Closes the front of an electric cylinder, guides its rod and meets the customer's machine. Distances run forward from the joint with the barrel.

- Barrel: 110 mm square, with a seat 94 mm across and 4.2 mm deep, and M10 threads on an 89 mm square.
- Four bolts: heads 18.8 mm across and 32 mm long, flush with the machine's flange; M10 shanks 27 mm long, at least 15 mm of it in the barrel.
- Rod: 50 mm, in a bush 55 mm outside and 40 mm long, with a wiper 58 x 5 mm. Its spanner flats come back to 97 mm.
- End stop: a ring 76 mm outside, 60 inside, 20 long. The 89 mm carrier first touches it at 4 mm and may squash it by 5.
- Switches slide in from the front, along slots 15.5 mm either side of each face's middle; one top slot may be closed.
- G1/8 breather.
- Loads: 860 N across the bush, 13 kN on the stop.
- 500 a year.

The bush must be true to the barrel, so its seat and the spigot are turned in one chucking, from 6061-T6 square bar. The nose is turned next, and the slots, bolt seats and port are milled. Black anodising finishes it.

The square body is 40 mm thick: 32 for the bolt heads and 8 under them, which leaves 19 mm of shank for the barrel. A nose of 66 mm gives the bush a 5.5 mm wall, 4.9 mm where it tapers, and ends at 78 mm, clear of the rod's flats.

The 90 mm well is 18 mm deep, so the stop ring can bulge and the carrier can follow it in. A barbed recess, 6 mm deep, holds the ring. The breather opens into this well.

The bolt seats, 19.5 mm wide, leave only 0.75 mm of metal to the side faces. That thin skin is the price of large heads on an 89 mm square; it carries no clamping load.

The part in FreeCAD (millimetres):

```python
"""Front cap. z = 0 is the joint with the barrel, forward is -z, and y points up."""

import math
import FreeCAD as App
import Part
from FreeCAD import Vector

LEAD_IN = 0.5
SLIP = 0.04  # clearance of spigots
BUMPER_PRESS, BARB, BARB_RAMP, BARB_L = 0.1, 0.6, 1.5, 2  # the rim of a bumper's recess bites into it
CLEAR = {4: 4.5, 5: 5.5, 6: 6.6, 8: 9, 10: 11}
WIDTH = 110
CORNER_R = 5
BOLT_SQUARE, BOLT_M = 89, 10  # ISO 15552, size 100
BORE = 90  # the barrel's, which guides the carrier; the cap's well is turned to the same size
SEAT_D = 94
SLOT_PITCH, SLOT_W, SLOT_DEPTH = 31, 5.3, 7  # for 8 mm T-slot cylinder switches
SLOT_INNER_W, SLOT_LIP = 6.5, 2
CAP_T, NOSE_D, NOSE_L = 40, 66, 38  # the nose is wider than the standard's 55: flanges and feet are bored to suit
NOSE_TIP_D, NOSE_TAPER_L, NOSE_CHAMFER = 63, 15, 1
NOSE_Z = -CAP_T - NOSE_L
SPIGOT_L = 4
WIPER_D = 58
WIPER_W = 5
BUSH_D = 55
BUSH_L = 40
BUSH_Z = -69
CAP_THROAT, CAP_RELIEF = 52, 56
CAP_WELL_Z = -18  # the barrel's bore goes on into the cap: the bumper bulges here, and the carrier follows it in
FRONT_BUMPER_D = 76
FRONT_BUMPER_Z = -24
BREATHER_X = -12.5
BREATHER_HEAD_H = 3
BREATHER_SEAT_D = 13.5
G18_D = 9.73
BREATHER_THREAD_TO = (WIDTH - BORE) / 2 + 3
COLLAR_SEAT_D = 19.5
COLLAR_L = 32
CAP_OUTSIDE = [(NOSE_TIP_D - 2 * NOSE_CHAMFER, NOSE_Z), (NOSE_TIP_D, NOSE_Z + NOSE_CHAMFER), (NOSE_D, NOSE_Z + NOSE_TAPER_L),
               (NOSE_D, -CAP_T)]
CAP_SPIGOT = [(SEAT_D - SLIP, 0), (SEAT_D - SLIP, SPIGOT_L - LEAD_IN), (SEAT_D - SLIP - 2 * LEAD_IN, SPIGOT_L)]
CAP_WELL = [(BORE + 2 * LEAD_IN, SPIGOT_L), (BORE, SPIGOT_L - LEAD_IN), (BORE, CAP_WELL_Z)]
CAP_WIPER_SEAT = [(WIPER_D + 2 * LEAD_IN, NOSE_Z), (WIPER_D, NOSE_Z + LEAD_IN), (WIPER_D, NOSE_Z + WIPER_W),
                  (CAP_THROAT, NOSE_Z + WIPER_W)]
CAP_BORE = [(CAP_THROAT, BUSH_Z), (BUSH_D, BUSH_Z), (BUSH_D, BUSH_Z + BUSH_L), (CAP_RELIEF, BUSH_Z + BUSH_L + 1),
            (CAP_RELIEF, FRONT_BUMPER_Z)]
CAP_RECESS = (FRONT_BUMPER_D, CAP_WELL_Z, FRONT_BUMPER_Z)  # diameter, mouth, floor


def square(side, y=0):
    return [(s * side / 2, y + t * side / 2) for s, t in ((1, 1), (-1, 1), (-1, -1), (1, -1))]


BOLTS = square(BOLT_SQUARE)


def half_section(outline):
    """The face that is revolved about z."""
    points = [Vector(d / 2, 0, z) for d, z in outline]
    return Part.Face(Part.makePolygon(points + points[:1]))


def turned(outline):
    return half_section(outline).revolve(Vector(0, 0, 0), Vector(0, 0, 1), 360)


def barbed_recess(d, mouth, floor):
    """A bumper's seat, from its mouth to its floor"""
    ramp, barb = (mouth + math.copysign(depth, floor - mouth) for depth in (BARB_RAMP, BARB_L))
    return [(d + 2 * LEAD_IN, mouth), (d - 2 * BARB, ramp), (d - 2 * BARB, barb), (d - BUMPER_PRESS, barb), (d - BUMPER_PRESS, floor)]


floor = WIDTH / 2 - SLOT_DEPTH
slot_half = [(SLOT_INNER_W / 2, 0), (SLOT_INNER_W / 2, SLOT_DEPTH - SLOT_LIP), (SLOT_W / 2, SLOT_DEPTH - SLOT_LIP),
             (SLOT_W / 2, SLOT_DEPTH)]
slot_points = [Vector(x, floor + y, -CAP_T) for x, y in slot_half + [(-x, y) for x, y in slot_half[::-1]]]
t_slot = Part.Face(Part.makePolygon(slot_points + slot_points[:1])).extrude(Vector(0, 0, CAP_T))

cap = Part.makeBox(WIDTH, WIDTH, CAP_T, Vector(-WIDTH / 2, -WIDTH / 2, -CAP_T))
cap = cap.makeFillet(CORNER_R, [e for e in cap.Edges if e.BoundBox.ZLength > CAP_T / 2])

# The switches slide in from the front: both slots run through the sides and the underside, one through the top.
right_slot = t_slot.translated(Vector(SLOT_PITCH / 2, 0, 0))
left_slot = t_slot.translated(Vector(-SLOT_PITCH / 2, 0, 0))
slots = [right_slot]
for angle in (90, 180, 270):
    for slot in (left_slot, right_slot):
        slots.append(slot.rotated(Vector(0, 0, 0), Vector(0, 0, 1), angle))
for slot in slots:
    cap = cap.cut(slot)

nose = turned([(0, NOSE_Z), *CAP_OUTSIDE, (0, -CAP_T)])
spigot = turned([(0, 0), *CAP_SPIGOT, (0, SPIGOT_L)])
cap = cap.fuse(nose).fuse(spigot).removeSplitter()
cap = cap.cut(turned([(0, NOSE_Z), *CAP_WIPER_SEAT, *CAP_BORE, *(CAP_WELL + barbed_recess(*CAP_RECESS))[::-1],
                      (0, SPIGOT_L)]))

for x, y in BOLTS:
    cap = cap.cut(Part.makeCylinder(COLLAR_SEAT_D / 2, COLLAR_L, Vector(x, y, -CAP_T)))
    cap = cap.cut(Part.makeCylinder(CLEAR[BOLT_M] / 2, CAP_T, Vector(x, y, -CAP_T)))

# The breather's passage opens beside the bumper, into the barrel's air.
breather = Vector(0, WIDTH / 2, BREATHER_X)
cap = cap.cut(Part.makeCylinder(BREATHER_SEAT_D / 2, BREATHER_HEAD_H, breather, Vector(0, -1, 0)))
cap = cap.cut(Part.makeCylinder(G18_D / 2, BREATHER_THREAD_TO, breather, Vector(0, -1, 0)))

result = cap.removeSplitter()
Part.show(result)
```
